The beam closes the top of a lift tower and carries the winch that raises a fruit bin.

Datum: the beam's centre; x along it, y rearward, z up.
- Two aluminium posts, 50 square, centred at x = ±344, end at z = -25.
- End gussets stand 738 apart, inside faces. Posts and gussets are welded on.
- Two winch cheeks, 8 thick at x = ±49, straddle the beam with a slot 50.6 wide and are welded to it.
- The winch pulls down with up to 8 kN, 57 behind the beam's centre.
- A jib of about 15 kg bolts to the rear face with four M8 bolts at x = ±32, z = ±12.
- Two radio boxes stand on top at x = 180 and 290, each with one M6 thread in its base.
- Outdoors. Quantity: five a year.

I need a closed section, because the strap pulls off centre and twists the beam. Sawn 6061 square tube, 50 by 50 and 738 long, fits the cheeks' slots and welds to the posts.

The wall is settled by the winch at its 8 kN peak. Each cheek brings 4 kN at 295 from its post, so the bending moment is 1.18 kN m. With a 6 mm wall, and the jib's holes taken off, that is about 94 MPa. A 3 mm wall would see about 153, above the roughly 110 MPa that 6061 yields at beside a weld.

The jib's four 9 mm holes go through both side walls, near mid-height where bending is low. Each radio has a 6.6 hole in the upper wall and a 13 mm hole below it, which lets the screw and its key through to clamp on the upper wall only.

The model, in CadQuery:

```python
"""Top beam."""

import cadquery as cq

CLEAR = {3: 3.4, 4: 4.5, 5: 5.5, 6: 6.6, 8: 9, 10: 11, 12: 13}
HALF = 375
TRUSS_T = 6
INSIDE = HALF - TRUSS_T
TUBE = 50
TOP_BEAM_WALL = 6
JIB_BOLTS = (64, 24)
RADIO_X = (180, 290)

beam = (
    cq.Workplane("YZ")
    .rect(TUBE, TUBE)
    .rect(TUBE - 2 * TOP_BEAM_WALL, TUBE - 2 * TOP_BEAM_WALL)
    .extrude(INSIDE, both=True)
)

under = cq.Workplane("XY", origin=(0, 0, -TUBE / 2))
radios = [(x, 0) for x in RADIO_X]
radio_holes = under.pushPoints(radios).circle(CLEAR[6] / 2).extrude(TUBE)
access_holes = under.pushPoints(radios).circle(13 / 2).extrude(TOP_BEAM_WALL)  # lets the screw and its key through
jib_holes = cq.Workplane("XZ").rarray(*JIB_BOLTS, 2, 2).circle(CLEAR[8] / 2).extrude(TUBE, both=True)

result = beam.cut(radio_holes).cut(access_holes).cut(jib_holes)
```
